Design the upper, pivoting end of a claw finger. Coordinates are for the open claw, from the pivot in the hub: x outward, y up.

- Hub: a 3 mm rivet at the origin, in a slot 3.4 mm wide that ends 5.8 mm behind it.
- Links: a second pivot at (33.0, 20.7), on a 4 mm shoulder, between two plates 3.28 mm apart.
- Lower finger: a steel wire of 5.9 mm starts at (45.8, 16.1), pointing 39.7° below level, and must be joined for good.
- Open stop: a fixed edge at (5.8, 8.3). Your upper edge rests on it from below and hits it at every opening.

The finger swings 43.5° downward. Its tip, 127 mm from the hub pivot, presses with about 2.5 N. All three fingers of a claw must close alike. 18,000 a year, bright finish.

Everything happens in one plane, so a flat blank does the job. S355 plate, 3.04 mm thick, leaves 0.36 mm of play in the hub slot and 0.24 mm between the links, and welds readily to a steel wire.

The outline is blanked. Both pivots are drilled afterwards in one jig, because their 39 mm distance decides whether three fingers close alike. The holes are 3.1 and 4.1 mm, each lightly countersunk on the side where its rivet enters.

The arm is 9.2 mm wide with a round end that clears the slot's bottom by 1.2 mm. It curves upward on a 148 mm radius, so its upper edge meets the stop at the right angle of opening. It then turns down round the knee, where about 1.8 mm of metal remains inside the hole, ample for 2.5 N at the tip. Toward the weld it narrows to 7.2 mm, just wider than the wire. Edges are rounded by 0.4 mm, and chrome follows welding.

CAD program (CadQuery, mm):

```python
"""Finger arm. The hub pivot lies at the origin, x outward, y up."""

import math
import cadquery as cq

RIVET_HOLE = 3.1
PIVOT_HOLE = 4.1
LINK_LENGTH = 60
LINK_LEAN = 14.5
ARM_LENGTH = 39  # hub pivot to knee pivot
LUG_R, LUG_Z = 30, 37.5  # the links' upper pivot: out from the claw's axis, up from the housing's lower rim
ROOT_R = 12  # hub pivot, out from the claw's axis
KNEE_R = LUG_R + LINK_LENGTH * math.sin(math.radians(LINK_LEAN))
KNEE_Z = LUG_Z - LINK_LENGTH * math.cos(math.radians(LINK_LEAN))
ROOT_Z = KNEE_Z - math.sqrt(ARM_LENGTH**2 - (KNEE_R - ROOT_R) ** 2)
EDGE = 0.3  # depth of the holes' countersinks
FLAT_W, FLAT_T, FLAT_END_W, FLAT_CORNER, FLAT_EDGE = 9.2, 3.04, 7.2, 1, 0.4
ARM_HEADING = 26.5
ARM_ARCS = ((148, 14), (8.5, -79), (300, -1.2))
KNEE_TURNS = (-58, -56)  # how far the arm's upper and lower edge follow the knee before they run in to the weld


def polar(length, angle):
    return cq.Vector(length * math.cos(math.radians(angle)), length * math.sin(math.radians(angle)), 0)


def arcs(start, heading, steps):
    """Tangent arcs (radius, turn), one after another, with the end point and heading."""
    edges = []
    for radius, turn in steps:
        chord = 2 * radius * math.sin(math.radians(abs(turn) / 2))
        end = start + polar(chord, heading + turn / 2)
        edges.append(cq.Edge.makeTangentArc(start, polar(1, heading), end))
        start, heading = end, heading + turn
    return edges, start, heading


FINGER_KNEE = (KNEE_R - ROOT_R, KNEE_Z - ROOT_Z, 0)


def arm_outline():
    """Round at the hub pivot, of one width up to the knee, then narrowing to the weld."""
    (bow, turn), (knee, _), _ = ARM_ARCS
    _, weld, weld_heading = arcs(cq.Vector(0, 0, 0), ARM_HEADING, ARM_ARCS)
    outline, starts, ends = [], [], []
    for side, follow in zip((1, -1), KNEE_TURNS):
        half = side * FLAT_W / 2
        start = polar(half, ARM_HEADING + 90)
        end = weld + polar(side * FLAT_END_W / 2, weld_heading + 90)
        edges, tip, heading = arcs(start, ARM_HEADING, ((bow - half, turn), (knee + half, follow)))
        outline += edges + [cq.Edge.makeTangentArc(tip, polar(1, heading), end)]
        starts.append(start)
        ends.append(end)
    outline.append(cq.Edge.makeLine(*ends))
    outline.append(cq.Edge.makeThreePointArc(starts[0], polar(-FLAT_W / 2, ARM_HEADING), starts[1]))
    return cq.Wire.assembleEdges(outline)


arm = (
    cq.Workplane("XY")
    .add(arm_outline())
    .toPending()
    .extrude(FLAT_T / 2, both=True)
    .faces("%PLANE and #Z")
    .edges("|Z")
    .fillet(FLAT_CORNER)
    .faces("|Z")
    .edges()
    .fillet(FLAT_EDGE)
)

# each on the side where its rivet enters
arm = arm.faces(">Z").workplane(origin=(0, 0, 0)).cskHole(RIVET_HOLE, RIVET_HOLE + 2 * EDGE, 90)
arm = arm.faces("<Z").workplane(origin=FINGER_KNEE).cskHole(PIVOT_HOLE, PIVOT_HOLE + 2 * EDGE, 90)

result = arm
```
